- Gives the floor plate of a salon chair its polished gold look, on top and round the edge.
- Datum: centre of the plate's top face.
- The plate is 503 mm square with 22.5 mm corners, 6.35 mm thick and sharp-edged. Its underside is 8 mm above the floor.
- A pump 73 mm across stands on the skin at the centre and clamps it. Six M6 screws pass through on a 56 mm circle, the first on the x axis.
- It carries no load except the clamping and what the pump presses through it to the plate: 1,790 N from the seat and its client, the pump's own weight, 500 N from a foot on the pedal, and the tilt when the client leans back with 560 N, 760 mm up.
- Water, hair colour, disinfectant, mops and shoes.
- The base may cover no more than 560 mm square of floor.
- Quantity: 1,500 a year.

Under the pump the skin is only squeezed against the plate. The client leaning back tilts the pump with 560 N × 0.76 m, about 430 N m, which presses some 12 N/mm² at the pump's edge. The weights and the foot add under 1 N/mm² and the tight screws about 15, while 304 yields at some 200. Elsewhere only the surface matters, so the metal can be thin. I choose 0.61 mm stainless 304, which will not rust where the finish gets scratched. It is laser-cut, pressed, polished and plated gold.

Pressing gives closed, rounded corners, where folding would leave four open joints in a mirror surface. It asks for a shallow skirt and an easy bend, so the inside radius is 1.8 mm, about three thicknesses.

That radius sets the outside size. The plate's sharp edge must lie on the flat, not in the bend. At 508 mm square the flat starts 2.4 mm in from the outside, and the plate's edge is 2.5 mm in.

The skirt is 6.9 mm deep overall. It hides the plate's edge and stops just short of its underside, clear of the floor. Six 6.6 mm holes pass the pump screws.

The part in FreeCAD (millimetres):

```python
"""Base skin. The origin is the centre of its top face, 0.61 mm above the plate's top face."""

import FreeCAD as App
import Part
from FreeCAD import Vector
from math import cos, radians, sin

M6_CLEAR = 6.6
BASE = 508
BASE_CORNER = 25
SKIN_T, SKIN_SKIRT, SKIN_BEND = 0.61, 6.9, 1.8
BASE_SCREW_CIRCLE = 56
BASE_SCREWS = [(BASE_SCREW_CIRCLE / 2 * cos(radians(a)), BASE_SCREW_CIRCLE / 2 * sin(radians(a))) for a in range(0, 360, 60)]


def skin_form(inset):
    side = BASE - 2 * inset
    form = Part.makeBox(side, side, SKIN_SKIRT - inset, Vector(-side / 2, -side / 2, -SKIN_SKIRT))
    corners = [e for e in form.Edges if abs(e.Vertexes[0].Z - e.Vertexes[-1].Z) > 1]
    form = form.makeFillet(BASE_CORNER - inset, corners)
    rim = [e for e in form.Edges if all(abs(v.Z + inset) < 0.001 for v in e.Vertexes)]
    return form.makeFillet(SKIN_BEND + SKIN_T - inset, rim)


holes = [Part.makeCylinder(M6_CLEAR / 2, 2 * SKIN_SKIRT, Vector(x, y, -SKIN_SKIRT)) for x, y in BASE_SCREWS]
result = skin_form(0).cut(skin_form(SKIN_T)).cut(holes)
Part.show(result)
```
